- Two of these sense whether a pool robot is in water; each carries a small pulsed signal from the wet side of a cover to the dry side.
- Datum: the cover's lower, dry face; heights are upward.
- The cover is glass-filled PBT, solid from 0 to 7 mm here. Above it is a cup, 7 mm across, from 7 to 12 mm, which is filled with sealing resin.
- At least 5 mm must stand in the water above the cup.
- Below the cover a push-on socket for a 3 mm round pin needs 5 mm of length. Plugging it pushes the part upward, and unplugging pulls it down.
- Water pressure: 0.3 bar.
- Chlorinated or salt water, for years.
- Needed: 60,000 a year.

It is a 3 mm pin, 25 mm long, in 316 stainless, since chlorides would soon pit a plainer steel. It reaches 6 mm below the cover for the socket and 7 mm above the cup into the water.

The water pushes with only 0.2 N, but the socket pushes and pulls each time the lead is handled, and a smooth pin would creep and break its seal. So it has a collar, 5.2 mm across and 1.5 mm thick, from 3.5 to 5 mm up. That lies inside the solid plastic, which is moulded round it and locks it both ways.

Turning would cut most of a 5.2 mm bar into chips. Heading forms the collar from 3 mm wire in one blow: it gathers about 4.5 mm of wire, 1.5 diameters, short enough not to buckle. The ends are chamfered by 0.2 mm, so that the pin slips into its mould and its socket.

The model, in FreeCAD:

```python
"""Electrode. A pin with a collar that anchors it in the cover; its lead has a crimped socket on the lower end. The cover's lower face lies at z = BOX_TOP."""

import FreeCAD as App
import Part
from FreeCAD import Vector

BOX_TOP = 142
ELECTRODE_HALF = [(0, -6), (1.3, -6), (1.5, -5.8), (1.5, 3.3), (1.7, 3.5), (2.4, 3.5), (2.6, 3.7), (2.6, 4.8), (2.4, 5), (1.7, 5), (1.5, 5.2), (1.5, 18.8), (1.3, 19), (0, 19)]
ELECTRODE_PROFILE = [Vector(r, 0, BOX_TOP + z) for r, z in ELECTRODE_HALF]

profile = Part.Face(Part.makePolygon(ELECTRODE_PROFILE + ELECTRODE_PROFILE[:1]))
pin = profile.revolve(Vector(0, 0, 0), Vector(0, 0, 1), 360)

result = pin
Part.show(result)
```
